An air-filled strip on a glove's index finger pushes two tape loops apart, one on each side of the finger's middle joint. Something on the side of the finger must tie them together without hindering the joint.

- Datum: the finger's near seam, X toward the tip, Z = 0 at the palm face.
- The loops lie under the glove's mesh from X 0 to 5 and from X 31 to 36.
- The joint's axis crosses the finger at X 18, Z −10.5, and turns through 100°.
- Pull between the loops: 17.6 N.
- The finger is about 23 mm thick here. The neighbouring finger rubs on this side, so stay under 1 mm.
- Yearly need: 20.

A tie that passes to one side of the joint's axis would go slack or tight as the finger bends. Two tapes that cross on the axis keep their length as long as the crossing stays there, and hold the loops against sliding up or down as well.

Limp tapes cannot keep it there themselves. At 100° the ends of a 34 mm tape are only 34 × cos 50° = 21.9 mm apart, so with a free crossing the tapes would slip toward the palm and go 12.1 mm slack. The designer of the loops is therefore asked for a third one, 5 mm wide and 0.2 mm thick, under the mesh at X 18. Until that is settled, the tapes are not to be made. The crossing is sewn to it through the mesh, with a seam for 2 × 17.6 × sin 50° = 27 N, and the loop is sewn to the strip too, so that it cannot turn round the finger.

Both tapes are 2.6 mm wide and 34 mm long, slanted 16° either way, with their crossing at X 18, Z −10.5. They reach from X 1.7 to X 34.3, so each end laps a loop by 3.3 mm, where a bar tack sews it on through the mesh. Tapes of 29 mm would lap by roughly a millimetre: the stitches would sit half a millimetre from the cut end, and tear out.

Each tape carries 17.6 / (2 × cos 16°) = 9.2 N. On 2.6 × 0.2 mm that is 18 N/mm², which is little for woven nylon; the short sewn ends are the weaker place.

The cross is drawn as one flat piece, so the two tapes do not stack at the middle. Cut that way from woven nylon, it would have no thread from loop to loop: at 16° a thread leaves a 2.6 mm tape after 2.6 / sin 16° = 9.4 mm. Laser-cut two tapes along the threads instead, and set them by heat to the side of the finger. Where they cross, tapes of 0.4 mm would stand 2 × (0.4 + 0.05) = 0.9 mm high, and the third loop lifts the mesh under them by another 0.25 mm, which is too much. So the tapes too are 0.2 mm thick: with the loop, that makes 3 × (0.2 + 0.05) = 0.75 mm, under 1 mm. The loop bears 27 / (5 × 0.2) = 27 N/mm², still little for woven nylon.

The model, in FreeCAD, is of the tapes alone; the third loop is a piece of its own:

```python
"""Index brace."""

import math
import FreeCAD as App
import Part
from FreeCAD import Vector

MIDDLE_AT = (18, 0, -10.5)
LAY = 0.05  # between layers that are sewn or bonded
FLAT = (5, 2.1)  # flat on the palm side, round on the back
FINGER_ROWS = [(0, -12, 10, -22, 0, FLAT, -11), (14, -13, 10, -23, 0, FLAT, -11), (26, -12, 10, -21, 0, FLAT, -10), (36, -10, 11, -19, 0, FLAT, -9)]
BRACE_WIDE, BRACE_THICK, BRACE_SLANT = 2.6, 0.2, 16  # two white tapes, which cross on the axis of the middle joint
BRACE_LONG = 34


def spline(points, start, end):
    """A cubic edge through points at parameters 0, 1, 2..., with these tangents at its ends."""
    n = len(points) - 1
    slopes = [start] + [Vector()] * (n - 1) + [end]
    for _ in range(30):  # settles on the slopes that make the curvature continuous
        for i in range(1, n):
            slopes[i] = ((points[i + 1] - points[i - 1]) * 3 - slopes[i - 1] - slopes[i + 1]) * 0.25
    poles = [points[0], points[0] + start / 3]
    for i in range(1, n):
        poles.append((points[i] + slopes[i] / 3) * 2 - points[i + 1] + slopes[i + 1] / 3)
    poles += [points[-1] - end / 3, points[-1]]
    curve = Part.BSplineCurve()
    curve.buildFromPolesMultsKnots(poles, [4] + [1] * (n - 1) + [4], [float(k) for k in range(n + 1)], False, 3)
    return curve.toShape()


def section(x, y0, y1, z0, z1, n, mid, slope):
    """The outline across X at x: y0 to y1 wide at height mid, z0 to z1 high. n: 2 an ellipse, 6 nearly square."""
    y, half, edges = (y0 + y1) / 2, (y1 - y0) / 2, []
    for high, power in zip((z1 - mid, z0 - mid), n):
        lean = min(slope * abs(high), 0.6 * half)
        turns = [k * math.pi / 200 for k in range(201)]
        rise = [abs(math.sin(t)) ** (2 / power) if 0 < k < 200 else 0 for k, t in enumerate(turns)]
        fine = [Vector(x, y + (half - lean * r) * math.copysign(abs(math.cos(t)) ** (2 / power), math.cos(t)), mid + high * r) for t, r in zip(turns, rise)]
        run = [0]
        for a, b in zip(fine, fine[1:]):
            run.append(run[-1] + (b - a).Length)
        points = [fine[0]]
        for k in range(1, 12):
            s = run[-1] * k / 12
            i = sum(r <= s for r in run) - 1
            points.append(fine[i] + (fine[i + 1] - fine[i]) * ((s - run[i]) / (run[i + 1] - run[i])))
        points.append(fine[-1])
        ways = [Vector(0, -lean, way * high).normalize() * (run[-1] / 12) for way in (1, -1)]
        edges.append(spline(points, *ways))
    return Part.Wire(edges)


def even(rows, count):
    """Rows at even steps, on curves that pass through the given ones and never overshoot them."""
    flat = [(*r[:5], *r[5], r[6]) for r in rows]
    steps = [math.hypot(b[0] - a[0], max(abs(v - u) for u, v in zip(a[1:5], b[1:5]))) for a, b in zip(flat, flat[1:])]
    rates = [[(v - u) / h for u, v in zip(a, b)] for a, b, h in zip(flat, flat[1:], steps)]
    slopes = [rates[0], *([2 * p * q / (p + q) if p * q > 0 else 0 for p, q in zip(a, b)] for a, b in zip(rates, rates[1:])), rates[-1]]
    out = []
    for i in range(count):
        s, k = i * sum(steps) / (count - 1), 0
        while k < len(steps) - 1 and s > steps[k]:
            s, k = s - steps[k], k + 1
        t, h = s / steps[k], steps[k]
        r = [(1 + 2 * t) * (1 - t) ** 2 * a + t * (1 - t) ** 2 * h * p + t * t * (3 - 2 * t) * b + t * t * (t - 1) * h * q for a, b, p, q in zip(flat[k], flat[k + 1], slopes[k], slopes[k + 1])]
        out.append((*r[:5], (r[5], r[6]), r[7]))
    return out


def beyond(a, b, past):
    """Row a, moved on by past, away from row b."""
    return (*(u + (u - v) * past / abs(a[0] - b[0]) for u, v in zip(a[:5], b[:5])), *a[5:])


def body(rows, depth=0.0, past=0.0):
    """A solid along X through rows, depth under their surface (over it, if negative).
    past: it runs so far beyond its open ends, to hollow another."""
    near = [(rows[max(k - 1, 0)], rows[min(k + 1, len(rows) - 1)]) for k in range(len(rows))]
    rows = [(r[0], *(r[i] + depth * math.hypot(1, (b[i] - a[i]) / (b[0] - a[0])) * (1 if i % 2 else -1) for i in range(1, 5)), *r[5:]) for r, (a, b) in zip(rows, near)]
    rows = even(rows, 11)
    rows[0] = beyond(rows[0], rows[1], past)
    rows[-1] = beyond(rows[-1], rows[-2], past)
    return Part.makeLoft([section(*r, 0.03) for r in rows], True, False, False, 8)


def make_brace():
    """They tie the finger's two loops together, and keep their length as it bends: a third loop holds their crossing on the joint's axis."""
    x, _, z = MIDDLE_AT
    tapes = []
    for way in (-1, 1):
        tape = Part.makeBox(BRACE_LONG, 40, BRACE_WIDE, Vector(x - BRACE_LONG / 2, 0, z - BRACE_WIDE / 2))
        tape.rotate(Vector(x, 0, z), Vector(0, 1, 0), way * BRACE_SLANT)
        tapes.append(tape)
    cross = tapes[0].fuse(tapes[1]).removeSplitter()
    outside = body(FINGER_ROWS, -LAY - BRACE_THICK)
    inside = body(FINGER_ROWS, -LAY, 0.2)
    return cross.common(outside).cut(inside)


result = make_brace()
Part.show(result)
```
